- Encloses a belt drive on each side of a robot's wrist fork; a worn belt is reached by removing it.
- Datum: wrist axis, on the fork's machined cheek; x runs back along the forearm.
- Cheek outline: 134 mm high, round at the front with radius 67 about the datum, ending at x = 322 with corners of radius 14.
- A gasket, 1 mm when tightened and 11 mm wide, follows the edge.
- M4 threads, 10 deep: at x = 11, 104, 197 and 290, 61.5 mm above and below; three more round the front at radius 61.5 and 142, 180 and 218°.
- Pulleys 42 mm across, with their screws, stand 17 mm above the cheek at x = 0 and at x = 190 on one side or 265 on the other.
- It may be knocked in a crowded cell. IP54.
- 600 a year, two in each arm.

Both cheeks have the same outline and screws, and the outline is symmetrical about the forearm's line. One cover that clears pulleys at 0, 190 and 265 mm therefore fits either side, and one pattern serves all 600.

I sand cast it in A356, which stands knocks better than a thin formed sheet and gives a stiff rim for the gasket. Only the joint face is milled.

The cover is 23 mm high with a 4 mm roof. Its inside lies 19 mm above the joint, or 20 above the cheek with the gasket, which leaves 3 mm over the pulleys' screws.

An upright skirt of 8 mm turns into a broad bevel, so the edges glance off obstacles. Eleven M4 screws sit in 8 mm counterbores on lands 5 mm thick. Their heads lie below the bevel, except for two in the scallops at the nose, which stand 2 mm proud.

The model, in CadQuery:

```python
"""Fork cover. z = 0 is its joint face, 1 mm above the cheek on the tightened gasket; x runs back from the wrist axis."""

import math
import cadquery as cq

STOCK = 3  # on every cast face that is machined
CLEAR = {3: 3.4, 4: 4.5, 5: 5.5, 6: 6.6, 8: 9, 10: 11, 12: 13.5}


def polar(radius, angle, at=(0, 0)):
    return at[0] + radius * math.cos(math.radians(angle)), at[1] + radius * math.sin(math.radians(angle))


def grid(us, vs):
    return [(u, v) for u in us for v in vs]


FORK_R = 67
FORK_REAR = 322
FORK_RIM = 11
FORK_HOLES = grid((11, 104, 197, 290), (-61.5, 61.5)) + [polar(61.5, angle) for angle in (142, 180, 218)]


def cheek(level, inset=0, rear=0, nose=0):
    r = FORK_R - inset
    end = FORK_REAR - inset - rear
    corner = max(14 - inset, 6)
    return (
        cq.Workplane("XY", origin=(0, 0, level))
        .moveTo(nose - r, 0)
        .threePointArc(polar(r, 225, (nose, 0)), (nose, -r))
        .lineTo(end - corner, -r)
        .threePointArc(polar(corner, -45, (end - corner, corner - r)), (end, corner - r))
        .lineTo(end, r - corner)
        .threePointArc(polar(corner, 45, (end - corner, r - corner)), (end - corner, r))
        .lineTo(nose, r)
        .threePointArc(polar(r, 135, (nose, 0)), (nose - r, 0))
        .close()
        .val()
    )


def blend(*sections):
    """Lofts through the sections with straight flanks."""
    return cq.Workplane(obj=cq.Solid.makeLoft(list(sections), True))


FORK_COVER_SKIRT, FORK_COVER_TOP, FORK_COVER_BEVEL, FORK_COVER_LAND = 8, 23, 20, 5

# scallops at the nose
scallop = (
    cq.Workplane("XY", origin=(0, 0, FORK_COVER_SKIRT - 1))
    .moveTo(-80, 13)
    .lineTo(-48, 13)
    .threePointArc(polar(8, -45, (-48, 21)), (-40, 21))
    .lineTo(-40, 70)
    .lineTo(-80, 70)
    .close()
    .extrude(FORK_COVER_TOP - FORK_COVER_SKIRT + 2, taper=-3)
)

fork_cover_skin = (
    blend(
        cheek(-STOCK, -0.1),
        cheek(FORK_COVER_SKIRT, 0.2),
        cheek(FORK_COVER_TOP, FORK_COVER_BEVEL, -8),
    )
    .cut(scallop)
    .cut(scallop.mirror("XZ"))
)

fork_cover_room = blend(
    cheek(-STOCK - 1, FORK_RIM, 0, 22),
    cheek(FORK_COVER_SKIRT, FORK_RIM + 0.3, 0, 22),
    cheek(FORK_COVER_TOP - 4, FORK_COVER_BEVEL + 3, -6, 11),
)

facing = (
    cq.Workplane("XY")
    .center((FORK_REAR - FORK_R) / 2, 0)
    .rect(FORK_REAR + FORK_R + 4, 2 * FORK_R + 4)
    .extrude(-STOCK - 2)
)
holes = cq.Workplane("XY").pushPoints(FORK_HOLES).circle(CLEAR[4] / 2).extrude(FORK_COVER_LAND + 1)
head_seats = (
    cq.Workplane("XY", origin=(0, 0, FORK_COVER_LAND))
    .pushPoints(FORK_HOLES)
    .circle(8 / 2)
    .extrude(17 - FORK_COVER_LAND)
)

cover = fork_cover_skin.cut(fork_cover_room).cut(facing).cut(holes).cut(head_seats)

result = cover
```
